In an orbital shaker, 3.65 kg circle at a radius of 1 mm and up to 1,200 rpm, and three weights, one on each crank shaft, must cancel that pull, so 900 are needed a year. Each sits on a 9.98 mm shaft that has a flat 4.5 mm from its axis, on the side toward the throw, and has to put its mass opposite. Measured from the top of the pulley that one shaft carries below its weight, screw heads pass overhead at 12.3 mm, and the nearest neighbouring shaft, with a weight of its own, stands 90 mm away; the space is inside the case, at room temperature, where a spill may reach.

Each weight owes a third of 3.65 kg at 1 mm, or 1.22 kg mm.

Half a disc puts nearly all its mass on one side, and its moment grows with the cube of the radius. A radius of 29 mm and a thickness of 10 mm give 15,490 x 10 x 7.85 / 1,000,000 = 1.22 kg mm, after taking off the small hub on the other side. That leaves 2.3 mm under the screw heads, and 32 mm to the next weight.

Steel keeps it thin: in aluminium the same outline would have to be 29 mm thick. It is laser-cut from plate, bored to 10 mm and zinc plated.

The hub, 10.5 mm in radius, leaves 5.5 mm of metal for an M4 set screw at mid-height. The screw bears on the shaft's flat and so fixes the angle. At 1,200 rpm the weight pulls with 0.00122 x 125.7² = 19 N, which presses the screw onto the flat and not away from it.

The model, in build123d:

```python
"""Counterweight."""

from build123d import *

SHAFT_D = 10
WEIGHT_R = 29
WEIGHT_HUB = 10.5
WEIGHT_T = 10


def facing(at, way):
    return Plane(at, z_dir=way).location


def weight_outline():
    with BuildSketch() as outline:
        Circle(WEIGHT_R)
        split(bisect_by=Plane.XZ, keep=Keep.BOTTOM)
        Circle(WEIGHT_HUB)
        fillet([v for v in outline.vertices() if abs(v.Y) < 0.01], 2)
    return outline.sketch


with BuildPart() as weight:
    extrude(weight_outline(), WEIGHT_T)
    Hole(SHAFT_D / 2)
    with Locations(facing((0, -WEIGHT_HUB, WEIGHT_T / 2), (0, -1, 0))):
        Hole(2, WEIGHT_HUB)

result = weight.part
```
